This joint connects a drone's landing leg, a 30 mm tube, to the middle of its skid, a 16 mm tube that crosses it at right angles. With the skid's axis as datum, the leg tube ends 13 mm above it. One M3 bolt crosses the leg tube at 24 mm and another the skid at 0, both square to the two tubes. The leg must not rattle in the joint. A landing can put 180 N on the skid's end, 238 mm from the leg. Foam sleeves 33 mm across carry the skid on the ground and begin 113 mm from the leg, so the joint must stay less than 16 mm below the axis. Plan for 240 a year, with no injection mould.

Two crossing sockets with ribs between them are awkward to mill and easy to print, so this is sintered PA12. It is printed lying flat, with layers that run along both leg and skid, because a landing bends it in that plane and would otherwise pull the layers apart.

Both sockets have 2.9 mm walls. The skid's is 56 mm long and 22 mm across, which keeps it 11 mm below the axis. The leg's is 49 mm deep.

The end landing brings 180 x 220 = 39.6 N·m to the flank of the leg's socket. Two webs, 12 mm thick, rise there from the skid's socket to 36 mm. With them the section is some 43 mm deep, and the stress is highest under the skid's socket, at about 15 MPa, a third of what sintered PA12 bears.

Above the web on one side the socket is slit, and an M3 pinch bolt at 55 mm closes its 0.2 mm of clearance on the leg. The bolts' heads and nuts sit on flat seats; those at the skid are open below.

The model, in CadQuery:

```python
"""Skid tee."""

import cadquery as cq

CLEAR = {2.5: 2.9, 3: 3.4, 4: 4.5, 5: 5.2}
LEAD_IN = 0.5
TUBE_D = 30
SLIT_W = 1.5
KNUCKLE_D = 34
TEE_D, TEE_FLOOR, TEE_TOP, TEE_BAR_D, TEE_BAR_L, TEE_BOLT_Z, TEE_PINCH_Z, TEE_PINCH_Y, TEE_SEAT_X = 36, 13, 62, 22, 56, 24, 55, 21, 10
TEE_WEB_T, TEE_WEB_TOP, TEE_FOOT_R, TEE_FOOT_Z = 12, 36, 9.5, -4
SKID_D = 16


def half_section(points):
    """A section of (radius, height) points, ready to revolve about z."""
    return cq.Workplane("XZ").polyline(points).close()


def make_skid_tee():
    """Origin on the skid's axis, which is y; z up the leg. Two webs carry a landing on one end of the skid, 40 N m at the flank of the leg's socket, at 15 MPa.

    The socket's cone runs out inside the bar, so the seats of the skid's bolt and nut are open below.
    """
    r, bore, half = TEE_D / 2, TUBE_D / 2 + 0.1, TEE_BAR_L / 2

    leg = half_section(
        [(0, TEE_FOOT_Z), (TEE_FOOT_R, TEE_FOOT_Z), (r, TEE_FLOOR - 4), (r, TEE_TOP), (0, TEE_TOP)]
    ).revolve(360, (0, 0, 0), (0, 1, 0))
    bar = cq.Workplane("XZ").circle(TEE_BAR_D / 2).extrude(half, both=True)
    webs = (
        cq.Workplane("YZ")
        .polyline([(-half, 0), (half, 0), (half, TEE_BAR_D / 2), (r - 2, TEE_WEB_TOP), (2 - r, TEE_WEB_TOP), (-half, TEE_BAR_D / 2)])
        .close()
        .extrude(TEE_WEB_T / 2, both=True)
    )
    pinch = cq.Workplane("YZ").center(TEE_PINCH_Y - 4, TEE_PINCH_Z).slot2D(18, 10).extrude(5, both=True)
    body = leg.union(bar).union(webs).union(pinch)

    socket = half_section(
        [(0, TEE_FLOOR), (bore, TEE_FLOOR), (bore, TEE_TOP - LEAD_IN), (bore + LEAD_IN, TEE_TOP), (0, TEE_TOP)]
    ).revolve(360, (0, 0, 0), (0, 1, 0))
    skid = cq.Workplane("XZ").circle(SKID_D / 2 + 0.1).extrude(half, both=True)
    slit = cq.Workplane("XY", origin=(0, TEE_PINCH_Y, TEE_WEB_TOP)).box(
        SLIT_W, 16, TEE_TOP - TEE_WEB_TOP, centered=(True, True, False)
    )
    bolts = (
        cq.Workplane("YZ")
        .pushPoints([(TEE_PINCH_Y, TEE_PINCH_Z), (0, TEE_BOLT_Z), (0, 0)])
        .circle(CLEAR[3] / 2)
        .extrude(20, both=True)
    )
    body = body.cut(socket).cut(skid).cut(slit).cut(bolts)

    for z, x in ((0, TEE_SEAT_X), (TEE_BOLT_Z, KNUCKLE_D / 2)):
        seat = cq.Workplane("YZ", origin=(x, 0, z)).circle(3.8).extrude(10)
        body = body.cut(seat).cut(seat.mirror("YZ"))
    return body


result = make_skid_tee()
```
